We need the plain corner legs for a stand that carries a palletizing robot; its plates and rails are mild steel and will be welded. Heights are from the floor. The leg stands on a foot plate whose top is at 20 mm, and carries a top plate whose underside is at 770 mm. Both plates cover its ends completely. Two rails meet it at right angles on neighbouring sides, at each of two levels: centres at 130 and 720 mm. Each rail is 100 mm high and 120 mm wide, is centred on the leg's axis and ends 60 mm from it. The outer faces of the joints will be ground flat.

In an emergency stop one leg takes 31 kN in compression or 22 kN in tension. The hall is dry and dusty. We use 2,400 a year; the fourth corner has a leg of its own.

The rails end 60 mm from the axis and are 120 mm wide, so a 120 mm square tube meets them squarely and leaves the outside flush for grinding. S235 tube welds readily and needs only a saw cut at each end, 750 mm apart.

The wall is 5 mm. After its rounded corners the section has about 2,240 mm², so 31 kN gives 14 MPa. Strength would allow less, but the wall also has to take the rails' welds.

Both ends are closed by plates. A 5 mm hole in one side, 30 mm above the foot plate, lets hot air out while the last seam is welded.

The model, in build123d:

```python
"""Stand leg."""

import math
from collections import namedtuple
from build123d import *

STAND_H = 800
STOCK = 3
LEAD_IN = 0.8
STAND_TOP_T = 30
STAND_TUBE = 120
STAND_WALL = 5
FOOT_T = 20
X = Vector(1, 0, 0)
Y = Vector(0, 1, 0)
Z = Vector(0, 0, 1)


def facing(at, way, x=None):
    """A place whose Z points this way."""
    way = Vector(way).normalized()
    x = Vector(x) if x is not None else Y if abs(way.X) > 0.99 else X - way * way.X
    return Plane(Vector(at), x_dir=x, z_dir=way).location


def rod(d, z0, z1, place=Location()):
    return Solid.make_cylinder(d / 2, abs(z1 - z0), Plane(place).offset(min(z0, z1)))


def block(x0, x1, y0, y1, z0, z1):
    return Solid.make_box(abs(x1 - x0), abs(y1 - y0), abs(z1 - z0), Plane((min(x0, x1), min(y0, y1), min(z0, z1))))


def spun(points, blends=()):
    """Points (r, z) revolved about Z; blends are (index of a point, radius)."""
    with BuildPart() as part:
        with BuildSketch(Plane.XZ) as half:
            Polygon(*points, align=None)
            for k, radius in blends:
                fillet(half.vertices().sort_by_distance((*points[k], 0))[0], radius)
        revolve(axis=Axis.Z)
    return part.part.solid()


Seat = namedtuple("Seat", "at way d depth cored lead", defaults=[0, LEAD_IN])  # a milled bore with a flat floor
Spigot = namedtuple("Spigot", "at way d depth outer")  # a milled pilot, and the shoulder round it
Gap = namedtuple("Gap", "at way d width")  # two round pads that face each other across Y, milled from the side
Channel = namedtuple("Channel", "at way along length width depth")  # a straight slot or rebate, open at both ends
Drilling = namedtuple("Drilling", "at way d depth tap thread pitch ream", defaults=[0, 0, 0, False])


def drilled(at, way, d, depth, ream=False):
    return Drilling(Vector(at), way, d, depth, ream=ream)


def removed(cut):
    """The metal that a feature takes away."""
    if isinstance(cut, Channel):
        return facing(cut.at, cut.way, cut.along) * block(-cut.length / 2 - 1, cut.length / 2 + 1, -cut.width / 2, cut.width / 2, -cut.depth, 1)
    r = cut.d / 2
    if isinstance(cut, Gap):
        return rod(cut.d + 2, -cut.width / 2, cut.width / 2, facing(cut.at, Y))
    if isinstance(cut, Seat):
        mouth = [(r, -cut.lead), (r + cut.lead, 0), (r + cut.lead, STOCK)] if cut.lead else [(r, STOCK)]
        points = [(0, -cut.depth), (r, -cut.depth), *mouth, (0, STOCK)]
    elif isinstance(cut, Spigot):
        points = [(r, -cut.depth), (cut.outer / 2, -cut.depth), (cut.outer / 2, 1), (r - LEAD_IN - 1, 1), (r, -LEAD_IN)]
    else:
        mouth = [(r, -cut.thread), (cut.tap / 2, -cut.thread), (cut.tap / 2, 1)] if cut.tap else [(r, 1)]
        points = [(0, -cut.depth - 0.6 * r), (r, -cut.depth), *mouth, (0, 1)]
    return facing(cut.at, cut.way) * spun(points)


def machine(cuts):
    """Takes the features off the part that is being built."""
    for cut in cuts:
        if isinstance(cut, (Seat, Spigot, Gap, Channel)):
            add(removed(cut), mode=Mode.SUBTRACT)
    if holes := [removed(cut) for cut in cuts if isinstance(cut, Drilling)]:
        add(holes, mode=Mode.SUBTRACT)


Sawn = namedtuple("Sawn", "section start end cuts mitre", defaults=[(), 0])
STAND_BOX = {"type": "box", "w": STAND_TUBE, "h": STAND_TUBE, "wall": STAND_WALL, "r": 2 * STAND_WALL}
STAND_UNDER = STAND_H - STAND_TOP_T
vent = lambda r, z, wall: [drilled((r, 0, z), X, 5, wall + 1)]  # lets the air out while welding
STAND_LEG = Sawn(STAND_BOX, FOOT_T, STAND_UNDER, vent(STAND_TUBE / 2, 50, STAND_WALL))
bar = STAND_LEG

s, over = bar.section, 100 if bar.mitre else 0
with BuildPart() as part:
    with BuildSketch(Plane.XY.offset(bar.start - over)):
        if s["type"] == "tube":
            Circle(s["d"] / 2)
            Circle(s["d"] / 2 - s["wall"], mode=Mode.SUBTRACT)
        elif s["type"] == "angle":
            Rectangle(s["w"], s["wall"], align=Align.MIN)
            Rectangle(s["wall"], s["h"], align=Align.MIN)
        else:
            RectangleRounded(s["w"], s["h"], s["r"])
        if s["type"] == "box":
            RectangleRounded(s["w"] - 2 * s["wall"], s["h"] - 2 * s["wall"], s["r"] - s["wall"], mode=Mode.SUBTRACT)
    extrude(amount=bar.end - bar.start + 2 * over)
    if bar.mitre:
        normal = Vector(-math.tan(math.radians(bar.mitre)), 0, 1)
        split(bisect_by=Plane(Z * bar.start, z_dir=normal), keep=Keep.TOP)
        split(bisect_by=Plane(Z * bar.end, z_dir=normal), keep=Keep.BOTTOM)
    machine(bar.cuts)

result = part.part
```
